This plate closes the foot of a clear tube that houses an underwater camera, and all that enters the housing comes through it. From the tube's axis, it meets the tube's foot (201.6 mm outside, 181.2 inside), a camera stand on M5 screws at (38, ±70.5) and (-76, 0), and a base below on M5 screws at (0, ±99) and (±54, ±99). Two connectors with 10 mm spigots, 9 mm long, enter level from the +x side at y = ±22.5. Their leads, about 2 mm thick, need 300 mm of slack inside, and are inspected through 18 mm plugs at (119, ±22.5), outside the tube. A valve with an M8 × 1 foot and a 15 × 3.5 mm flange draws the air out. Three M5 screws in the +x edge, at y = 0 and ±54, hold the plate that clamps the connectors, and three from above, at (111, 0) and (127, ±43.5), hold the plugs' cover. Two M5 eye bolts, screwed in from above at (76, ±97.5), each take a snag of 120 N on a shore cable, and ties pass through 6.6 mm holes at (-92, ±68). Sea water and a vacuum inside load it from below with 0.25 MPa. Twelve are made a year.

Pressure sets the thickness. As a disc supported at the 178 mm bore, 25 mm of cast acrylic sees about 1.26 × 0.25 × (88.9/25)² = 4 MPa. The same thickness lets every passage run inside the plate, in its middle plane, drilled from the edges in a jig; the valve's seat is milled in the edge, and the rest from both sides.

The tube stands in a ring groove 2 mm deep with 0.3 mm of room for cement. Each connector bore runs on as a 7 mm drilling into a well of 34 × 68 mm, 16.5 deep, where the leads' slack is coiled. The well's floor is 8.5 mm thick and adds about 0.5 × 0.25 × (34/8.5)² = 2 MPa locally, so the pressure test should watch it.

The plugs seal in 18 mm bores, 8 mm deep, over 14 mm chambers that cut the drillings. The valve sits in a notch in the edge, its flange sunk flush. Screw holes under the tube are blind, so none can leak.

The model, in build123d:

```python
"""Upper plate."""

import math
from build123d import *

def both_sides(*points):
    """Each point and its mirror image across the x axis."""
    return [(x, side * y) for x, y in points for side in ((-1, 1) if y else (1,))]


PITCH = {2: 0.4, 2.5: 0.45, 3: 0.5, 4: 0.7, 5: 0.8}
EDGE_R = 2  # polished round on the plates' edges
PLATE_SCREWS = both_sides((-54, 99), (0, 99), (54, 99))
SPACER_BAR = 45
UPPER_T, UPPER_HALF, UPPER_FRONT, UPPER_CUT, UPPER_CORNER_R = 25, 105, -113, (50, 42), 6
LUG_END, LUG_INNER, NOTCH_X, NOTCH_R = 122, 90, 96, 8
TONGUE_END, TONGUE_HALF, TONGUE_R = 139, 62, 3
TIE_D, TIE_HOLES = 6.6, both_sides((-92, 68))
EYES = both_sides((76, 97.5))  # they take the lanyards of the shore cables' stocking grips, and are no lifting points
TAP_DEPTH, TAP_DRILL_DEPTH = 16, 18  # blind M5 holes
PASSAGE_Z = UPPER_T / 2  # the drillings lie in the plate's middle plane
VALVE_Y, VALVE_THREAD, VALVE_THREAD_DEPTH = -79, 8, 22  # M8 x 1
VALVE_FLANGE_T = 3.5
VALVE_SEAT_D = 15.5
PASSAGE_D = 7
VENT, VENT_D = (22, VALVE_Y), 5
WELL_X, WELL_L, WELL_W, WELL_R, WELL_DEPTH = 64, 34, 68, 8, 16.5  # holds the slack of the shore leads
WELL_END = WELL_X + WELL_L / 2
SEAT_DEPTH, CEMENT_GAP = 2, 0.3
TUBE_FOOT_D = 201.6
TUBE_FOOT_BORE = 181.2
PORT_X, PORT_Y, PORT_D = 119, 22.5, 18
PORTS = both_sides((PORT_X, PORT_Y))
PORT_DEPTH, PORT_LEAD_IN, CHAMBER_D, CHAMBER_DEPTH = 8, 0.6, 14, 18
COVER_SCREWS = both_sides((111, 0), (127, 43.5))
BOX_SCREW_Y = (-54, 0, 54)
SPIGOT_D = 10
SPIGOT_L = 9
SPIGOT_DEPTH = SPIGOT_L + 0.5
FLOOR_SCREWS = both_sides((38, 70.5), (-76, 0))


def drilled(d, depth):
    """A blind hole with a 118 degree point, from the origin down."""
    with BuildPart() as hole:
        with BuildSketch(Plane.XZ):
            Polygon((0, 0), (0, -depth - 0.3 * d), (d / 2, -depth), (d / 2, 0), align=None)
        revolve(axis=Axis.Z)
    return hole.part


def tapped(d, depth, drill_depth):
    """A blind tapped hole over its core drilling, from the origin down."""
    with BuildPart() as hole:
        add(drilled(d - PITCH[d], drill_depth))
        Cylinder(d / 2, depth, align=(Align.CENTER, Align.CENTER, Align.MAX))
    return hole.part


def near(sketch, *points):
    return [v for v in sketch.vertices() if any(math.dist((v.X, v.Y), p) < 0.01 for p in points)]


def rim(part, end):
    """The outer edges of the bottom (0) or top (-1) face."""
    return part.faces().sort_by(Axis.Z)[end].outer_wire().edges()


SPACER_SCREWS = [p for p in PLATE_SCREWS if abs(p[0]) < SPACER_BAR]
OPEN_SCREWS = [p for p in PLATE_SCREWS if p not in SPACER_SCREWS]  # their core holes run through the upper plate


def upper_plate_outline():
    body = [(UPPER_FRONT, UPPER_HALF - UPPER_CUT[1]), (UPPER_FRONT + UPPER_CUT[0], UPPER_HALF), (LUG_END, UPPER_HALF), (LUG_END, LUG_INNER)]
    notch = [(NOTCH_X, LUG_INNER), (NOTCH_X, TONGUE_HALF)]
    tongue = [(TONGUE_END, TONGUE_HALF)]
    with BuildSketch() as outline:
        side = body + notch + tongue
        Polygon(*[(x, -y) for x, y in side], *side[::-1], align=None)
        for corners, radius in ((body, UPPER_CORNER_R), (notch, NOTCH_R), (tongue, TONGUE_R)):
            fillet(near(outline, *both_sides(*corners)), radius)
    return outline.sketch


def well_outline():
    with BuildSketch() as outline:
        with Locations((WELL_X, 0)):
            RectangleRounded(WELL_L, WELL_W, WELL_R)
    return outline.sketch


with BuildPart() as plate:
    extrude(upper_plate_outline(), UPPER_T)
    fillet(rim(plate, 0) + rim(plate, -1), EDGE_R)
    with BuildSketch(Plane.XY.offset(UPPER_T)):  # the cylinder's seat
        Circle(TUBE_FOOT_D / 2 + CEMENT_GAP)
        Circle(TUBE_FOOT_BORE / 2 - CEMENT_GAP, mode=Mode.SUBTRACT)
    extrude(amount=-SEAT_DEPTH, mode=Mode.SUBTRACT)
    with Locations(*TIE_HOLES):
        Hole(TIE_D / 2)
    with Locations(*EYES):
        Hole(5 / 2)
    with Locations(*[Pos(x, y) * Rot(180, 0, 0) for x, y in PLATE_SCREWS]):
        add(tapped(5, TAP_DEPTH, TAP_DRILL_DEPTH), mode=Mode.SUBTRACT)
    with Locations(*OPEN_SCREWS):
        Hole((5 - PITCH[5]) / 2)
    with BuildSketch(Plane.XY.offset(UPPER_T)):
        add(well_outline())
    extrude(amount=-WELL_DEPTH, mode=Mode.SUBTRACT)
    with Locations((0, 0, UPPER_T)):
        with Locations(*FLOOR_SCREWS, *COVER_SCREWS):
            add(tapped(5, TAP_DEPTH, TAP_DRILL_DEPTH), mode=Mode.SUBTRACT)
        with Locations(*PORTS):  # plug bores over the inspection chambers
            CounterBoreHole(CHAMBER_D / 2, PORT_D / 2, PORT_DEPTH, CHAMBER_DEPTH)
            CounterSinkHole(PORT_D / 2, PORT_D / 2 + PORT_LEAD_IN, PORT_DEPTH, 90)
        with Locations(VENT):
            add(drilled(VENT_D, UPPER_T - PASSAGE_Z), mode=Mode.SUBTRACT)
    with Locations(Plane.YZ.offset(TONGUE_END)):
        with Locations((-PORT_Y, PASSAGE_Z), (PORT_Y, PASSAGE_Z)):  # connector bores and wire passages
            add(drilled(SPIGOT_D, SPIGOT_DEPTH), mode=Mode.SUBTRACT)
            CounterSinkHole(SPIGOT_D / 2, SPIGOT_D / 2 + PORT_LEAD_IN, SPIGOT_L, 90)
            add(drilled(PASSAGE_D, TONGUE_END - WELL_END + 2), mode=Mode.SUBTRACT)
        with Locations(*[(y, PASSAGE_Z) for y in BOX_SCREW_Y]):
            add(tapped(5, TAP_DEPTH, TAP_DRILL_DEPTH), mode=Mode.SUBTRACT)
    with Locations(Plane.YZ.offset(NOTCH_X) * Pos(VALVE_Y, PASSAGE_Z)):  # valve port and air passage
        CounterBoreHole(VALVE_THREAD / 2, VALVE_SEAT_D / 2, VALVE_FLANGE_T, VALVE_THREAD_DEPTH)
        add(drilled(PASSAGE_D, NOTCH_X - VENT[0] + 1), mode=Mode.SUBTRACT)

result = plate.part
```
